Watertight body for the motors and electronics of a pool robot, IP68 at 2 m.

- Datum: the common axis of the two drive shafts; x from the centre, y forward, z up.
- Two gearmotors, 36 across and 76 long, inner ends at x ±7. End caps bear at x ±88: spigots 37 across, O-rings 37 × 2.5, screws at y ±27.5.
- Pump motor 56 across, hanging from the lid at y 47, down to z −18.
- Board 88 × 68, holes 76 × 56, plugs 16.5 high.
- Lid: spigot 119.2 across on an axis at y 34.4, reaching down 8 from z 34.2, with a 118 × 3 O-ring; screws at z 30, radius 70.5, every 90° from 45°.
- Hull: 8 mm bosses, tops at z −26, at (±72.4, 47) and (0, −39); floor at z −38. Shafts must line up with bearings outside.
- Torque reaction 1.3 N m a side.
- 20,000 a year.

Everything dry goes into one body: a drum for the board and pump motor, crossed by two tubes for the gearmotors. The tubes open into the drum, so no motor wire passes through water.

Seal seats must stay round and shafts in line, which calls for a stiff plastic that hardly swells: PBT-GF30. The mould parts through the tubes, and two slides form their bores.

The lid's O-ring lies in a step of 61.9 mm radius. Against the 59.6 mm spigot that leaves 2.3 mm for a 3 mm cord, a radial squeeze of 23% that doesn't depend on the screws. The 3 mm floor sees 0.02 MPa at 2 m: 0.75 × 0.02 × 60² / 3² = 6 MPa.

The tubes' bore narrows inward from 37.6 to 36.2 mm, which lets the 36 mm gearmotors slide in from the ends. Three feet stand on the hull's bosses. Sockets under the two side feet, one round and one slightly long, fit over those bosses and set the shafts' position without strain.

CAD program (build123d, mm):

```python
"""Motor housing, drawn in the robot's coordinates: the shafts' axis, which is the brief's datum, lies at y = -110.4, z = 66.1 (DRIVE_AT)."""

from math import acos, atan2, cos, degrees, hypot, radians, sin, tan
from build123d import *

SUB = Mode.SUBTRACT
SIDES = (-1, 1)
DRAFT, SHUT_OFF = 1, 4  # degrees: on a moulded wall, and where a mould's steel shuts on steel
HULL_CORNER_R = 1.5
ROOT_R = 0.6
FINE_DRAFT = tan(radians(0.6))  # on the ribs over the feet
BOSS_R, PILOT_R, CLEAR_R = 4, 1.55, 2.15  # for 3.9 mm thread-forming screws
SMALL_BOSS_R = 3.1
SMALL_PILOT_R = 1.15
AXLE_Z = 53
REAR_Y = -134
MODULE = 2
RING_TEETH = 40
PINION_TEETH = 13
GEAR_OFFSET = MODULE * (RING_TEETH - PINION_TEETH) / 2
DRIVE_ANGLE = 29
DRIVE_AT = (REAR_Y + GEAR_OFFSET * cos(radians(DRIVE_ANGLE)), AXLE_Z + GEAR_OFFSET * sin(radians(DRIVE_ANGLE)))
DRUM_Y, DRUM_R, DRUM_BORE, DRUM_Z, DRUM_TOP = -76, 64, 60, 29, 100.3
TUBE_R = 21.6
TUBE_BORE = 18.8
TUBE_X = 88
CAP_EAR = 27.5
FOOT_Z, FOOT_R, FOOT_ANGLES = 40, 73.5, (10, 170, 270)
COLUMN_R, COLUMN_Z, COLUMN_ANGLES = 70.5, 96, (45, 135, 225, 315)
RING_SEAT_R = 61.9
RING_SEAT_L = 3.9
BOARD_Z = 39.5
BOARD_HOLES = (76, 56)


def polar(r, angle, x=0, y=0):
    return x + r * cos(radians(angle)), y + r * sin(radians(angle))


def block(x0, x1, y0, y1, z0, z1):
    return Solid.make_box(abs(x1 - x0), abs(y1 - y0), abs(z1 - z0), Plane((min(x0, x1), min(y0, y1), min(z0, z1))))


def rod(start, end, r, draft=0):
    """A round pin of radius r at its start, which narrows by the draft."""
    way = Vector(end) - Vector(start)
    plane = Plane(start, z_dir=way)
    if draft:
        return Solid.make_cone(r, r - way.length * tan(radians(draft)), way.length, plane)
    return Solid.make_cylinder(r, way.length, plane)


def boss(x, y, tip, root, r=BOSS_R):
    return rod((x, y, tip), (x, y, root), r, -0.6)


def pilot(mouth, end, r=PILOT_R):
    """A screw's cored hole, with its lead-in and draft."""
    way = Vector(end) - Vector(mouth)
    side = half_section((0, 0), (r + 0.4, 0), (r, 0.4), (r - way.length * tan(radians(0.8)), way.length), (0, way.length))
    return Solid.revolve(side, 360, Axis.Z).moved(Plane(mouth, z_dir=way).location)


def polygon(points, plane=Plane.XY):
    return Face(Wire.make_polygon([plane.from_local_coords(p) for p in points]))


def half_section(*points):
    return polygon(points, Plane.XZ)


def tangents(circles):
    """The outward normal of the straight that leaves each circle, going round anticlockwise."""
    return [degrees(atan2(b[1] - a[1], b[0] - a[0]) - acos((a[2] - b[2]) / hypot(b[0] - a[0], b[1] - a[1])))
            for a, b in zip(circles, circles[1:] + circles[:1])]


def wrap(circles, grow=0, plane=Plane.XY):
    """The outline of arcs and straights round circles (u, v, r); a negative radius is an inside corner."""
    normals, edges = tangents(circles), []
    spot = lambda c, angle: plane.from_local_coords(polar(c[2] + grow, angle, *c[:2]))
    for k, c in enumerate(circles):
        come, leave = normals[k - 1], normals[k]
        turn = (leave - come) % 360 - 360 * (c[2] < 0)
        edges.append(Edge.make_three_point_arc(spot(c, come), spot(c, come + turn / 2), spot(c, leave)))
        edges.append(Edge.make_line(spot(c, leave), spot(circles[(k + 1) % len(circles)], leave)))
    return Wire(edges)


def corners(u0, u1, v0, v1, r, far_r=None):
    f = far_r or r
    return [(u0 + r, v0 + r, r), (u1 - r, v0 + r, r), (u1 - f, v1 - f, f), (u0 + f, v1 - f, f)]


def tapered(circles, start, end, grow=0, draft=DRAFT, plane=Plane.XY):
    """A wrapped outline drawn from one height to another, narrowing by the draft."""
    less = abs(end - start) * tan(radians(draft))
    return Solid.make_loft([wrap(circles, grow, plane.offset(start)), wrap(circles, grow - less, plane.offset(end))], True)


def blend(builder, r):
    """Rounds the edges in which the last feature meets the rest of the piece."""
    fillet(builder.edges(Select.NEW), r)


def gusset(back, front, foot, top, thick):
    """A rib on a wall at x = back that runs out toward its top."""
    low = [(back, -thick / 2), (front, -thick / 2), (front, thick / 2), (back, thick / 2)]
    half = thick / 2 - (top - foot) * FINE_DRAFT
    high = [(back, -half), (back + 1, -half), (back + 1, half), (back, half)]
    return Solid.make_loft([polygon(low, Plane.XY.offset(foot)).outer_wire(), polygon(high, Plane.XY.offset(top)).outer_wire()], True)


FEET = [polar(FOOT_R, a, 0, DRUM_Y) for a in FOOT_ANGLES]
COLUMNS = [polar(COLUMN_R, a, 0, DRUM_Y) for a in COLUMN_ANGLES]
BOARD_SCREWS = [(i * BOARD_HOLES[0] / 2, j * BOARD_HOLES[1] / 2) for i in SIDES for j in SIDES]


def drum_room(grow=0):
    floor = DRUM_Z + 3 - grow
    room = rod((0, DRUM_Y, DRUM_TOP + 1), (0, DRUM_Y, floor), DRUM_BORE + grow, 0.55)
    return room.fillet(4 + grow, room.faces().sort_by(Axis.Z)[0].edges())


def ring_seat():
    """The step in the drum's mouth in which the lid's O-ring lies, with its lead-in."""
    floor = DRUM_TOP - RING_SEAT_L
    side = half_section((0, floor), (RING_SEAT_R - 0.02, floor), (RING_SEAT_R + 0.02, DRUM_TOP - 1), (RING_SEAT_R + 0.5, DRUM_TOP), (0, DRUM_TOP))
    return Solid.revolve(side, 360, Axis.Z).moved(Pos(Y=DRUM_Y))


def tube_bore(side):
    """The gearmotor's room, with the seat of the cap's O-ring at its mouth."""
    bore = half_section((0, 15), (TUBE_BORE - 0.7, 15), (TUBE_BORE, TUBE_X - 3.3), (20.5, TUBE_X - 3.3), (20.5, TUBE_X - 0.5), (21, TUBE_X), (0, TUBE_X))
    return Solid.revolve(bore, 360, Axis.Z).moved(across(side, 0, DRIVE_AT))


def foot_plane(angle):
    return Plane((0, DRUM_Y, 0), x_dir=(*polar(1, angle), 0))


def foot_plan():
    return corners(DRUM_R - 2, FOOT_R + 7, -7.5, 7.5, 1)


def foot_well(angle):
    """The room over a foot. It widens upward, and so does the pad on the drum."""
    return tapered(foot_plan(), FOOT_Z + 1.5, DRIVE_AT[1] + 1, 0, -SHUT_OFF, foot_plane(angle))


def across(side, x, at, angle=0):
    """On the transverse axis through at = (y, z): z points outward, x lies at the angle from forward."""
    return Plane((side * x, *at), x_dir=(0, *polar(1, angle)), z_dir=(side, 0, 0)).location


y, z = DRIVE_AT
with BuildPart() as housing:
    add([rod((0, DRUM_Y, z), (0, DRUM_Y, end), DRUM_R, 0.6) for end in (DRUM_Z, DRUM_TOP)])
    fillet(housing.faces().sort_by(Axis.Z)[0].edges(), 7)
    add(rod((-TUBE_X, y, z), (TUBE_X, y, z), TUBE_R))
    blend(housing, HULL_CORNER_R)
    for s in SIDES:
        add(rod((s * (TUBE_X - 14), y, z), (s * TUBE_X, y, z), TUBE_R + 1.4))
        add(tapered([(y - CAP_EAR, z, BOSS_R), (y + CAP_EAR, z, BOSS_R)], s * (TUBE_X - 14), s * TUBE_X, 0, 0, Plane.YZ) & block(-200, 200, -200, 0, z - 1.5, z + 1.5))
        add([rod((s * (TUBE_X - 14), y + t * CAP_EAR, z), (s * TUBE_X, y + t * CAP_EAR, z), BOSS_R) for t in SIDES])
    for angle, (cx, cy) in zip(COLUMN_ANGLES, COLUMNS):
        add(boss(cx, cy, COLUMN_Z, z))
        add(tapered([(DRUM_R - 2, 0, 1), (COLUMN_R - 2, 0, 1)], COLUMN_Z, z, 0, -0.6, foot_plane(angle)))
    for angle in FOOT_ANGLES:
        plane = foot_plane(angle)
        add(tapered(foot_plan(), FOOT_Z, FOOT_Z + 3, 0, 0, plane))
        add(tapered(corners(DRUM_R - 2, DRUM_R + 0.4, -12, 12, 0.5), FOOT_Z, z, 0, 0.6, plane) & foot_well(angle))
        add([gusset(DRUM_R - 2, FOOT_R + 4, FOOT_Z + 3, z - 4, 2.2).moved(plane.location * Pos(0, t * 6, 0)) for t in SIDES])
    # sockets under the side feet, one round and one long, go over the hull's bosses and line the shafts up with their bushes
    for (x, v), long in zip(FEET, (0.4, 0)):
        mouth, fit = FOOT_Z - 2.5, BOSS_R + 0.06
        add(rod((x, v, FOOT_Z), (x, v, mouth), fit + 2.2, DRAFT))
        side = Solid.revolve(half_section((0, mouth), (fit + 0.7, mouth), (fit, mouth + 0.7), (fit - 0.02, FOOT_Z), (0, FOOT_Z)), 360, Axis.Z)
        add([side.moved(Pos(x + dx, v)) for dx in {-long, long}], mode=SUB)
    add([drum_room(), ring_seat()], mode=SUB)
    add([tube_bore(s) for s in SIDES], mode=SUB)
    add([boss(x, DRUM_Y + v, BOARD_Z, DRUM_Z + 2, SMALL_BOSS_R) for x, v in BOARD_SCREWS])
    blend(housing, ROOT_R)
    holes = [pilot((x, DRUM_Y + v, BOARD_Z), (x, DRUM_Y + v, DRUM_Z + 2.1), SMALL_PILOT_R) for x, v in BOARD_SCREWS]
    holes += [pilot((cx, cy, COLUMN_Z), (cx, cy, z if cy > DRUM_Y else COLUMN_Z - 14)) for cx, cy in COLUMNS]
    holes += [pilot((s * TUBE_X, y + t * CAP_EAR, z), (s * (TUBE_X - 12), y + t * CAP_EAR, z)) for s in SIDES for t in SIDES]
    holes += [rod((fx, fy, FOOT_Z), (fx, fy, FOOT_Z + 3), CLEAR_R) for fx, fy in FEET]
    add(holes, mode=SUB)

result = housing.part
```
